The outside of the robot's right thigh shows a screw head at the hip and looks plain. Design an armour pad that covers it.

Heights are from the lower of two 2.5 mm holes in the thigh, levels outward from the leg's middle plane. The second hole is 22 mm above the first. Both go through a 1.5 mm wall, on the centre line of the pad.

The thigh's surface lies at about 13.3 mm at the lower hole and 10 mm at the upper, and falls to about 8 mm at the hip. It extends at least 12 mm to either side of the holes over most of that height. The screw head is 31 mm up, 4.2 mm across, and stands out to 8.9 mm.

The hanging hand swings past at 28 mm, so keep within 25 mm. The pad is fitted last, takes only knocks, and must not come off in a child's fingers. Build rate: 60,000 a year.

A solid pad thick enough to cover the screw head would sink at its surface, so I make a hollow ABS shell with a 1.5 mm wall. It is 48 mm high and 22 mm wide, long enough to run past the screw at the hip.

Its face stands 19 mm from the leg's middle plane near the bottom and leans in to about 10 mm near the top, following the thigh. That leaves 9 mm to the passing hand, and over a millimetre between the screw head and the inside of the shell.

The rim is cut to the thigh's own surface, less 0.05 mm, so no gap shows and there is no edge to pull at. Two pegs, 2.4 mm across, reach 3 mm behind the thigh's surface, through its wall, and are cemented. That holds better than a snap against small fingers, but the screw beneath can no longer be reached without breaking the bond.

Two grooves, 0.9 to 1 mm wide at the face and 0.4 mm deep, divide it like plates. Their sides have 1 degree of draft.

The part in FreeCAD (millimetres):

```python
"""Right thigh pad.

Z is the height above the floor, with the thigh's lower hole at 111. X is 0 in the leg's middle plane, and the finished pad lies toward -X.
"""

import math
import FreeCAD as App
import Part
from FreeCAD import Vector

THIN = 1.5  # armour and limbs
DRAFT = 1
SNUG = 0.05  # between pieces that only locate each other
KNEE_Z = 91
THIGH_SEAM, THIGH_LEAN = -0.6, 3.2  # the seam at the knee, and how it leans inward
THIGH_BACK = 21.6
THIGH_OUTER = ([(92.6, 14.4, -15, 19.5, 2.6, 2.6), (95, 15.7, -17.5, THIGH_BACK, 2.8, 3)], [(119, 14.6, -17.2, THIGH_BACK, 2.8, 3), (141, 11.8, -15, THIGH_BACK, 2.8, 3)],
               [(148, 10.6, -12.8, 20.2, 2.8, 3), (152.6, 9.6, -9.2, 15, 2.8, 3)], [(155.6, 6, -3.8, 6, 2.2, 1.8)])
PAD = ([(103.3, 14.5, -7, 7, 2, 2), (106, 19, -10.5, 10.5, 3, 3)], [(128, 15.3, -11, 11, 3, 3), (149.3, 10.3, -8, 8, 3, 3)], [(151.3, 6.5, -5.5, 5.5, 2, 2)])
PAD_GROOVES = (125, 134)
DOWEL = 2.4  # moulded locating pegs
PAD_PEGS = [(0, 111), (0, 133)]


def tan(degrees):
    return math.tan(math.radians(degrees))


def prism(y0, y1, z0, z1, root, tip, draft=DRAFT):
    """A rectangle at the tip, drawn along X and widening toward the root."""
    wires = []
    for x, grow in ((root, abs(tip - root) * tan(draft)), (tip, 0)):
        a, b, c, d = y0 - grow, y1 + grow, z0 - grow, z1 + grow
        wires.append(Part.makePolygon([Vector(x, a, c), Vector(x, b, c), Vector(x, b, d), Vector(x, a, d), Vector(x, a, c)]))
    return Part.makeLoft(wires, True, True)


def section(z, out, lo, hi, off_out, off_edge, crown=0.06, bulge=0.5, soft=0.3):
    """Control points of a half section that stands out along X: crowned edges, bevelled or rounded corners, a bulging side."""
    reach = out - off_out + 1
    lead, corner = Vector(reach / 2 - 1, reach / 2 * tan(2), 0), Vector(reach - 1, reach * crown, 0)
    side, middle = Vector(out - bulge, off_edge, 0), Vector(out + bulge, (hi - lo) / 2, 0)
    way, back = corner - lead, side - middle
    tip = corner + way * ((side - corner).cross(back).z / way.cross(back).z)
    half = [Vector(-1, 0, 0), lead, corner, (corner + side) * ((1 - soft) / 2) + tip * soft, side]
    return [Vector(p.x, lo + p.y, z) for p in (*half, middle)] + [Vector(p.x, hi - p.y, z) for p in reversed(half)]


def inset(rings, wall):
    """The rings moved inward by a wall's thickness, square to every facet that meets at a point."""
    last, caps = len(rings) - 1, [Vector(tan(DRAFT), 0, way).normalize() for way in (-1, 1)]

    def facet(i, j):
        return (rings[i][j + 1] - rings[i + 1][j]).cross(rings[i + 1][j + 1] - rings[i][j]).normalize()

    moved = []
    for i, ring in enumerate(rings):
        moved.append([])
        for j, point in enumerate(ring):
            normals = [facet(a, b) for a in (i - 1, i) for b in (j - 1, j) if 0 <= a < last and 0 <= b < len(ring) - 1]
            shift = Vector(0, 0, 0)
            for _ in range(10):
                step = Vector(0, 0, 0)
                for n in normals:
                    step = step + n * (wall + n.dot(shift))
                shift = shift - step * (1 / len(normals))
                if j in (0, len(ring) - 1):
                    shift = Vector(0, shift.y, shift.z)
                if i in (0, last):
                    cap = caps[1 if i == last else 0]
                    shift = shift - Vector(0, 0, (wall + cap.dot(shift)) / cap.z)
            moved[-1].append(point + shift)
    return moved


def bezier(poles):
    curve = Part.BezierCurve()
    curve.setPoles(poles)
    return curve.toShape()


def hull(runs, wall=0, seam=lambda z: 0, **style):
    """Half of a shell's body, lofted through its rows and reaching 1 past the seam; with a wall, the room inside it."""
    rings = [section(*row, **style) for run in runs for row in run]
    rings = [[p + Vector(seam(p.z), 0, 0) for p in ring] for ring in rings]
    for k, lift in ((0, tan(DRAFT)), (-1, -tan(DRAFT))):
        start_x = rings[k][0].x
        rings[k] = [p + Vector(0, 0, lift * (p.x - start_x - 1)) for p in rings[k]]
    if wall:
        rings = inset(rings, wall)
    wires = [Part.Wire([bezier(r[j:j + 3]) for j in range(0, len(r) - 1, 2)] + [Part.makeLine(r[-1], r[0])]) for r in rings]
    faces, start = [Part.Face(wires[0]), Part.Face(wires[-1])], 0
    for count in range(len(runs)):
        end = sum(map(len, runs[:count + 1])) - 1
        faces += Part.makeLoft(wires[start:end + 1], False, False, False, 8).Faces
        start = end
    skin = Part.makeCompound(faces)
    skin.sewShape()
    return Part.makeSolid(skin.Shells[0])


def thigh_seam(z):
    return THIGH_SEAM - (z - KNEE_Z) * tan(THIGH_LEAN)


def thigh_loft(wall=0):
    return hull(THIGH_OUTER, wall, seam=thigh_seam, bulge=0.3)


def depth(body, at):
    """The level at which a line along X leaves the body."""
    line = Part.makeLine(Vector(-50, *at), Vector(50, *at))
    return max(v.X for v in line.common(body).Vertexes)


def dowel(at, root, tip, d=DOWEL):
    """A peg that points toward -X, with a bevelled tip."""
    way = Vector(-1, 0, 0)
    peg = Part.makeCylinder(d / 2, root - tip - 0.3, Vector(root, *at), way)
    return peg.fuse(Part.makeCone(d / 2, d / 2 - 0.3, 0.3, Vector(tip + 0.3, *at), way))


def pad_body(wall=0):
    return hull(PAD, wall, bulge=0.4)


def make_left_thigh_pad():
    room = pad_body(THIN)
    guard = pad_body().cut(thigh_loft(-SNUG)).cut(room)
    for z in PAD_GROOVES:
        guard = guard.cut(prism(-20, 20, z - 0.3, z + 0.3, 25, 5).cut(pad_body(0.4)))
    thigh = thigh_loft()
    for at in PAD_PEGS:
        guard = guard.fuse(dowel(at, depth(room, at) + 0.6, depth(thigh, at) - 3))
    return guard.removeSplitter()


piece = make_left_thigh_pad()

result = piece.mirror(Vector(0, 0, 0), Vector(1, 0, 0))
Part.show(result)
```
